Behind the fourth compressor rotor row, 52 fixed vanes straighten the air. They sit in the casing as four quarter rings of 13, two of each hand. This note is for the right-hand quarter; 24 are wanted a year.

The casing is split level with the shaft. Its T-shaped groove is 90.4 mm wide at the mouth and 110.4 mm behind the lips, and the wide part is 20.4 mm high. The floor lies at radius 1,169 mm in the middle and falls 5.5 degrees toward the rear. Where the groove meets the split, a pocket 60 mm long and 20.2 mm deep runs out to radius 1,187 mm. The air's outer wall is at radius 1,124 mm in the middle of the row, and the rotor's drum at 824 mm; keep 3 mm from the drum.

The air pushes the quarter onto its neighbour at the split with 24 kN m. It reaches about 150 °C while the casing may still be at 15 °C. The lower quarters must come out with the rotor in place.

The quarter has to roll into its groove round the rotor, stay put against 24 kN m, and have room to grow.

A T hook, 90 mm wide at the neck and 110 mm at the head, follows the groove with 0.2 mm of play. At the split end a lug of 28 x 20 mm stands 16 mm above the hook and drops into the casing's pocket. The air presses this end on the next quarter; the lug stops the quarter sliding the other way. Once the casing is open the lug is free, and a lower quarter rolls out.

In the upper half the lug alone would be a danger: it doesn't hold the quarter when the casing is lifted, and 79 kg would slide out at the split. So the lug has a 7 mm hole at radius 1,177 mm, square to the split, with a counterbore 11 mm wide and 8 mm deep, for an M6 x 25 socket screw into the floor of the upper casing's pocket. The quarter's weight pulls on the screw with 79 kg x 9.81 x 709 / 1,177 = 467 N; an M6 of class 8.8 bears 11 kN. The screw is thread-locked one turn short of tight, which is 1 mm of slack, so that the air's push still goes to the next quarter and not to the screw. It goes in while the upper half lies with its split upward, and comes out only when the half lies so again. The lower quarters need no screw.

The upper casing's designer is asked for an M6 thread, 15 mm deep, in the floor of both this row's pockets, at radius 1,177 mm and in the middle of the pocket's length. The left-hand quarter's designer is asked for the same hole in its lug.

The other end stops 0.25 degrees short, 5 mm at the hook. A quarter 135 K warmer than its casing grows 1,806 mm x 0.000011 x 135 = 2.7 mm.

The 13 vanes have a 91 mm chord, are about 8 mm thick and have no twist, so all their sections are alike. Their inner ends stand free. Vanes and hook are milled as one from 17-4PH, a strong stainless, since thin vanes held at one end bend under the air.

Each vane takes 24 kN m / 13 / 0.975 m / cos 32° = 2,230 N square to its chord, and its root bends at 2,230 N x 149 mm / 590 mm³ = 563 MPa. In a sharp corner it would crack there, so each vane has a 3 mm fillet at the outer wall. No larger one fits: the wall ends 3.1 mm behind the vane's tail. The program draws the fillet in five steps; the cutter leaves it smooth. The stress in it is still about 1.3 times as high, 563 MPa x 1.3 = 730 MPa, so the steel is aged to condition H1025, which yields at 1,000 MPa.

CAD program (OpenSCAD, mm):

```openscad
// Vane segment 4, the right-hand quarter. Steel 17-4PH, aged to condition H1025.
// x runs along the shaft's axis toward the inlet, and the middle of the row is at x = 2140.
// The casing's split is at z = 0; clock angles run from +y toward +z.

$fn = 720;

TIP = [[2200, 1130], [1370, 1050]];
HUB = [[2200, 820], [1370, 875]];
TIP_GAP = 3;
PACKETS = 4;  // the airfoils of a quarter row are one piece
HOOK_NECK = 25;
HOOK_HEAD = 20;
HOOK_LIP = 10;
VANE_SEGMENT_GAP = 0.25;  // degrees at a quarter's free end: this vane ring may run 135 K warmer than its casing
VANE_LUG_W = 28;
VANE_LUG_H = 20;
VANE_LUG_REACH = 16;
LUG_SCREW_D = 7;  // for the M6 socket screw that holds an upper quarter in its casing
LUG_SCREW_HEAD = [11, 8];  // its counterbore: diameter, depth
ROOT_FILLET = 3;  // round each vane at the outer wall

// The row of airfoils. Thickness and camber are parts of the chord.
row_x = 2140;
width = 90;
count = 52;
stagger = -32;
thick = 0.09;
camber = 0.06;
fill = 0.86;  // the airfoil's share of the width

front = row_x + width / 2;
rear = row_x - width / 2;
chord = width * fill / cos(stagger);

// The radius at x of a wall that is listed from front to rear.
function radius_at(line, x) =
    line[1].y + (line[0].y - line[1].y) * (x - line[1].x) / (line[0].x - line[1].x);

// That wall from front to rear, moved outward by off.
function stretch(line, front, rear, off = 0) =
    [for (x = [front, rear]) [x, radius_at(line, x) + off]];

FRONT_FLOOR = stretch(TIP, 2200, 1370, HOOK_NECK + HOOK_HEAD);
floor_r = round(radius_at(FRONT_FLOOR, row_x));

// The head of the T hook, from its rear lip over to its front one.
function hook() = [
    for (p = [
        [rear, -HOOK_HEAD],
        [rear - HOOK_LIP, -HOOK_HEAD],
        [rear - HOOK_LIP, 0],
        [front + HOOK_LIP, 0],
        [front + HOOK_LIP, -HOOK_HEAD],
        [front, -HOOK_HEAD]
    ]) [p.x, radius_at(FRONT_FLOOR, p.x) + p.y]
];

// Points on the arc from a through b to c, without c itself.
function arc_points(a, b, c, n) =
    let (
        u = b - a,
        v = c - a,
        cr = u.x * v.y - u.y * v.x,
        m = a + [v.y * (u * u) - u.y * (v * v), u.x * (v * v) - v.x * (u * u)] / (2 * cr),
        bend = acos((a - b) * (c - b) / (norm(a - b) * norm(c - b))),
        sweep = sign(cr) * (360 - 2 * bend),
        s = a - m
    )
    [for (k = [0 : n - 1])
        let (t = sweep * k / n)
        m + [s.x * cos(t) - s.y * sin(t), s.x * sin(t) + s.y * cos(t)]];

// Two arcs, a round nose toward +x and a blunt tail, about the middle of the camber line.
// It is thicker by grow all round.
module airfoil(chord, thick, camber, grow = 0) {
    nose = thick / 5 + grow;
    tail = max(thick / 14, 0.6) + grow;
    half = thick / 2 + grow;
    nose_x = chord / 2 - thick / 5;
    tail_x = -chord / 2 - grow;
    centre = [nose_x, -camber];
    way = [chord, -4 * camber];
    ahead = way / norm(way) * nose;
    back = centre + [-ahead.y, ahead.x];
    belly = centre + [ahead.y, -ahead.x];
    polygon(concat(
        arc_points(back, [0, half], [tail_x, tail - camber], 32),
        [[tail_x, tail - camber]],
        arc_points([tail_x, -tail - camber], [0, -half], belly, 32),
        arc_points(belly, centre + ahead * (0.7 * thick / 5 + grow) / nose, back, 12)
    ));
}

// A section turned about the shaft, from a clock angle on.
module ring(points, arc, start = 0) {
    rotate([start, 0, 0])
        rotate([90, 0, 90])
            rotate_extrude(angle = arc)
                polygon([for (p = points) [p.y, p.x]]);
}

// One upright airfoil between two walls.
module blade(inner, outer, grow = 0) {
    low = min([for (p = inner) p.y]) - 30;
    high = max([for (p = outer) p.y]) + 5;
    intersection() {
        translate([row_x, 0, low])
            rotate([0, 0, stagger])
                linear_extrude(height = high - low)
                    airfoil(chord, chord * thick, chord * camber, grow);
        ring(concat(inner, [outer[1], outer[0]]), 10, 85);
    }
}

// The fillet of an upright airfoil, in steps that widen toward the outer wall.
module root_fillet() {
    for (t = [15 : 15 : 75]) {
        h = ROOT_FILLET * (1 - sin(t));
        blade(stretch(TIP, front, rear, -h), stretch(TIP, front, rear, h), ROOT_FILLET * (1 - cos(t)));
    }
}

union() {
    ring(concat(stretch(TIP, front, rear), hook()), 360 / PACKETS - VANE_SEGMENT_GAP);

    // lug at the fixed end, with its screw's hole, counterbored from the split
    difference() {
        translate([row_x - VANE_LUG_W / 2, floor_r - VANE_LUG_REACH, 0])
            cube([VANE_LUG_W, 2 * VANE_LUG_REACH, VANE_LUG_H]);
        translate([row_x, floor_r + VANE_LUG_REACH / 2, -1]) {
            cylinder(d = LUG_SCREW_D, h = VANE_LUG_H + 2);
            cylinder(d = LUG_SCREW_HEAD[0], h = LUG_SCREW_HEAD[1] + 1);
        }
    }

    for (k = [0 : count / PACKETS - 1])
        rotate([(k + 0.5) * 360 / count - 90, 0, 0]) {
            blade(stretch(HUB, front, rear, TIP_GAP), stretch(TIP, front, rear, 8));
            root_fillet();
        }
}
```
